Build 400 a year of a holder for the cable conduit that leaves a robot's turret for its moving arm. It stands on a milled seat with two M6 threads 24 mm apart, fore and aft; their midpoint is the datum. The turret's edge is 13 mm outboard of the screws at the nearest. The conduit, 28.5 mm thick, must be held 145 mm behind the datum, 59.5 above and 6.5 outboard, and must point forward at 10° above level. Its clip and an 8 mm spacer put the mounting face 24.5 mm inboard of the conduit's axis, and the clip's M6 screw 22 mm above that axis, square to it. People may pull the conduit sideways with 100 N.

The clip sits far behind its foot, so the part is a long flat arm that a sideways pull bends and twists. Mild steel S235, 5 mm thick, is cut by laser, and the foot is bent square with a 5 mm inside radius.

The blade leaves the 44 mm wide foot and slopes up to the rear. It is weakest where it leaves the foot, about 40 mm deep. A pull of 100 N acts 127 mm further back and gives 100 × 127 / (40 × 5² / 6) = 76 MPa, a third of the yield stress.

The foot turns outboard and ends 8 mm beyond its screws, inside the turret's edge. The clip's thread goes through the full 5 mm, about 10 mm from both edges. All holes are made after bending, so that scatter in the bend doesn't shift the clip.

CAD program (CadQuery, mm):

```python
"""Harness bracket. x points to the rear, y outboard and z up; the midpoint of the seat's two threads, the brief's datum, lies at (-15, 173, 276.5)."""

import math
import cadquery as cq

CLEAR = {3: 3.4, 4: 4.5, 5: 5.5, 6: 6.6, 8: 9, 10: 11}
FOOT_SCREWS = (-12, 12)  # across the foot of a sheet bracket

TRUNK_D = 28.5
CLIP_EAR = 8


def clip_reach(d):
    """From a P-clip's axis to its screw."""
    return d / 2 + CLIP_EAR


DISC_TOP = 278
SPOT_Z = DISC_TOP - 1.5
BRACKET_X, BRACKET_Y, BRACKET_W, BRACKET_T, BRACKET_FOOT = -15, 150, 44, 5, 31
BRACKET_TIP, BRACKET_RISE = (130, 336), 10  # its clip lies far behind the foot, and sends the conduit forward so many degrees above level

BRACKET_SCREW_Y = BRACKET_Y + BRACKET_FOOT - 8

BRACKET_ROOT, BRACKET_KNEE, BRACKET_END = SPOT_Z + 2 * BRACKET_T, SPOT_Z + 22, BRACKET_TIP[0] + 14
BRACKET_BLADE = [(BRACKET_X + BRACKET_W / 2, BRACKET_ROOT), (BRACKET_X + BRACKET_W / 2, BRACKET_KNEE), (BRACKET_END, BRACKET_TIP[1] - 8), (BRACKET_END, BRACKET_TIP[1] + 32), (BRACKET_END - 30, BRACKET_TIP[1] + 32),
                 (BRACKET_X - BRACKET_W / 2, BRACKET_KNEE + 30), (BRACKET_X - BRACKET_W / 2, BRACKET_ROOT)]
BRACKET_CLIP_HOLE = (BRACKET_TIP[0] + clip_reach(TRUNK_D) * math.sin(math.radians(90 - BRACKET_RISE - 70 + 0)) if False else BRACKET_TIP[0] + clip_reach(TRUNK_D) * math.cos(math.radians(90 - BRACKET_RISE)),
                     BRACKET_TIP[1] + clip_reach(TRUNK_D) * math.sin(math.radians(90 - BRACKET_RISE))) if False else (
    BRACKET_TIP[0] + clip_reach(TRUNK_D) * math.sin(math.radians(BRACKET_RISE)),
    BRACKET_TIP[1] + clip_reach(TRUNK_D) * math.cos(math.radians(BRACKET_RISE)),
)

foot = (
    cq.Workplane("YZ", origin=(BRACKET_X, 0, 0))
    .moveTo(BRACKET_Y + BRACKET_FOOT, SPOT_Z)
    .lineTo(BRACKET_Y + 2 * BRACKET_T, SPOT_Z)
    .tangentArcPoint((BRACKET_Y, BRACKET_ROOT), relative=False)
    .lineTo(BRACKET_Y, SPOT_Z + 3 * BRACKET_T)
    .lineTo(BRACKET_Y + BRACKET_T, SPOT_Z + 3 * BRACKET_T)
    .lineTo(BRACKET_Y + BRACKET_T, BRACKET_ROOT)
    .tangentArcPoint((BRACKET_Y + 2 * BRACKET_T, SPOT_Z + BRACKET_T), relative=False)
    .lineTo(BRACKET_Y + BRACKET_FOOT, SPOT_Z + BRACKET_T)
    .close()
    .extrude(BRACKET_W / 2, both=True)
)
blade = (
    cq.Workplane("XZ", origin=(0, BRACKET_Y, 0))
    .polyline(BRACKET_BLADE)
    .close()
    .extrude(-BRACKET_T)
)
foot_holes = (
    cq.Workplane("XY", origin=(BRACKET_X, BRACKET_SCREW_Y, SPOT_Z))
    .pushPoints([(x, 0) for x in FOOT_SCREWS])
    .circle(CLEAR[6] / 2)
    .extrude(BRACKET_T)
)
clip_hole = (
    cq.Workplane("XZ", origin=(0, BRACKET_Y, 0))
    .pushPoints([BRACKET_CLIP_HOLE])
    .circle(6 / 2)
    .extrude(-BRACKET_T)
)

result = foot.union(blade).cut(foot_holes).cut(clip_hole)
```
